The service hatch in our incubator's floor needs insulating, or it becomes a bare metal patch between the chamber and the drive space. The chamber runs up to 60 °C in a 20 °C room, and down to 15 °C below the room. The whole chamber loses about 4 W/K, and the hatch should add little to that.

The insulation hangs under a flat steel cover and is lifted out with it. Datum: the centre of the cover's underside, y to the front. The opening it drops into is 470 mm square, with 10 mm corner radii. At x 50, y 65 a welded tube, 140 mm outside, projects 1 to 3 mm below the cover. Inside it a 90 mm column travels round a circle of 12.7 mm radius. A fixed pipe runs 55 mm below the cover, and the drive's highest parts turn 60 mm below it.

Spills are kept above the cover. One per machine, 300 a year.

Heat loss sets the thickness. With 20 mm of foam at 0.035 W/m K, the hatch's 0.20 m² loses 0.035 × 0.20 / 0.02 = 0.35 W/K, or 14 W at 60 °C. That is under a tenth of the chamber's total. Half the thickness would double it. At least 35 mm of air is left beneath.

The piece is 466 mm square with 10 mm corners. The 2 mm gap on each side lets it drop in and lift out with the cover without tearing.

Its hole is 144 mm, 2 mm clear of the welded tube all round, so the foam lies flat against the cover and isn't held off by the weld. The column, which reaches 45 + 12.7 = 57.7 mm from the hole's centre, stays 14 mm away.

A flat outline needs no mould. It is laser-cut from sheet and glued to the cover.

The model, in FreeCAD:

```python
"""Hatch foam. The brief's datum, the centre of the cover's underside, is at (-50, 20, 20) here."""

import FreeCAD as App
import Part
from FreeCAD import Vector

FOAM = 20
HATCH = 470
HATCH_AT = (-50, 20)
WELL_D = 140
DRIVE_Y = 85


def plate(size, r, t, z=0, centre=(0, 0)):
    corner = Vector(centre[0] - size[0] / 2, centre[1] - size[1] / 2, z)
    box = Part.makeBox(size[0], size[1], t, corner)
    upright = [e for e in box.Edges if e.BoundBox.ZLength > t / 2]
    return box.makeFillet(r, upright)


foam = plate((HATCH - 4, HATCH - 4), 10, FOAM, centre=HATCH_AT)
well = Part.makeCylinder((WELL_D + 4) / 2, FOAM + 2, Vector(0, DRIVE_Y, -1))

result = foam.cut(well)
Part.show(result)
```
